- Joins the outer panels of a laboratory robot's base to the underside of its deck. Five a robot, 300 a year.
- Datum: the axis of an M4 panel screw, where it meets the panel's inner face.
- The panel is 1.5 mm sheet with a 5 mm hole.
- The deck's underside is 6 mm above the datum. The deck is 10 mm thick and has an M4 thread 13 mm in from the panel and 7 mm to the side: to the left at some places, to the right at others.
- The joint to the deck is made from below, before the deck goes onto the base.
- Load: the panel's weight and a hand's pull, 50 N. Some damp from spilled buffer.

The block has to turn a corner: one screw goes up into the deck, the other comes in through the panel. I saw it from 19 × 12 mm aluminium bar, 19 mm long, then drill and tap it.

The deck's thread lies left at some places and right at others. I put the panel's M4 thread at half the 12 mm height and run the 4.5 mm deck hole right through. Turned over, the same block then fits the other hand, and the thread stays 6 mm below the deck.

The deck hole keeps 3.75 mm of metal to the nearest edges. The panel's thread is 10 mm deep and passes beside that hole without meeting it. A 20 mm screw through the block puts 8 mm of thread into the deck. 50 N is little for either thread.

The part in CadQuery (millimetres):

```python
"""Skirt block."""

from math import radians, tan
import cadquery as cq

PITCH = {2: 0.4, 2.5: 0.45, 3: 0.5, 4: 0.7, 5: 0.8, 6: 1, 8: 1}  # coarse threads, but for M8, which is fine
CLEAR = {2: 2.4, 2.5: 2.9, 3: 3.4, 4: 4.5, 5: 5.5}
DRILL_POINT = 140
BLOCK_SIZE, BLOCK_EDGE, BLOCK_HOLE = (19, 19, 12), 6, (7, 13)


def tapped(size, depth):
    """A blind tapped hole from the origin along +y; it ends in the drill's cone."""
    r = (size - PITCH[size]) / 2
    end = depth + 3 * PITCH[size]
    tip = end + r / tan(radians(DRILL_POINT / 2))
    return (
        cq.Workplane("XY")
        .polyline([(0, 0), (size / 2, 0), (size / 2, depth), (r, depth), (r, end), (0, tip)])
        .close()
        .revolve(360, (0, 0), (0, 1))
    )


block = (
    cq.Workplane("XY", origin=(-BLOCK_EDGE, 0, 0))
    .box(*BLOCK_SIZE, centered=(False, False, True))
    .faces(">Z")
    .workplane(origin=(*BLOCK_HOLE, 0))
    .hole(CLEAR[4])
    .cut(tapped(4, 10))
)

result = block
```
